In a small gripper a servo's round rod pushes a flat yoke to and fro, and the yoke swings two cranks. Only the thin crank plates, 0.1 mm from the yoke's faces, keep it from turning about the rod. This part backs them up on the lid's side.

Datum: rod axis x = 0, y along the rod, z toward the lid.
- Yoke: 35 mm wide, 8 mm long, flat face at z = 7.8 mm. Its middle travels from y = 79.5 to 94.5 mm.
- Lid: inner face at z = 11 mm, 4 mm thick, with holes for countersunk M2 x 6 screws at x = ±6.5, y = 97 mm.
- Cranks swing on both sides in the same layer, and come as near as x = ±9.5 mm.
- The rod pushes with 100 N; only a small part of it reaches this piece.
- Indoors, some lint; black like the case.
- 1,500 a year.

Between yoke and lid there are 3.2 mm. A 3 mm plate screwed under the lid fills all but 0.2 mm, and the yoke slides along its face. The crank plates stand closer and touch the yoke first. Once they wear or give way, the plate takes over: 0.2 mm at 9 mm from the axis stops the yoke after about 1.3°, whichever way it turns.

Width is limited by the cranks. At 18 mm the plate passes them with 0.5 mm on each side. Its length follows the yoke, whose edges travel from y = 75.5 to 98.5 mm; the plate runs from 75 to 100 mm, so the yoke never slides off an end and catches there.

It is a flat outline, so it is laser cut from 6061-T6, with 1 mm corners, and anodised black, which also gives a harder sliding face. The two M2 threads go through the plate itself. The screws enter it by about 2 mm and do not reach the yoke.

The part in build123d (millimetres):

```python
"""Yoke guide. Lies under the lid, between the cranks, and backs the yoke's face.

x and y are those of the gripper; z = 0 is the face toward the yoke, 8 mm from the rod's axis."""

from build123d import *

GUIDE_SCREW = (6.5, 97)
GUIDE, GUIDE_AT = (18, 25), 87.5
LEVER_THICKNESS = 3


def both_sides(points):
    return [(side * x, y) for side in (1, -1) for x, y in points]


with BuildPart() as part:
    with BuildSketch():
        with Locations((0, GUIDE_AT)):
            RectangleRounded(*GUIDE, 1)
        with Locations(both_sides([GUIDE_SCREW])):  # M2
            Circle(1, mode=Mode.SUBTRACT)
    extrude(amount=LEVER_THICKNESS)

result = part.part
```
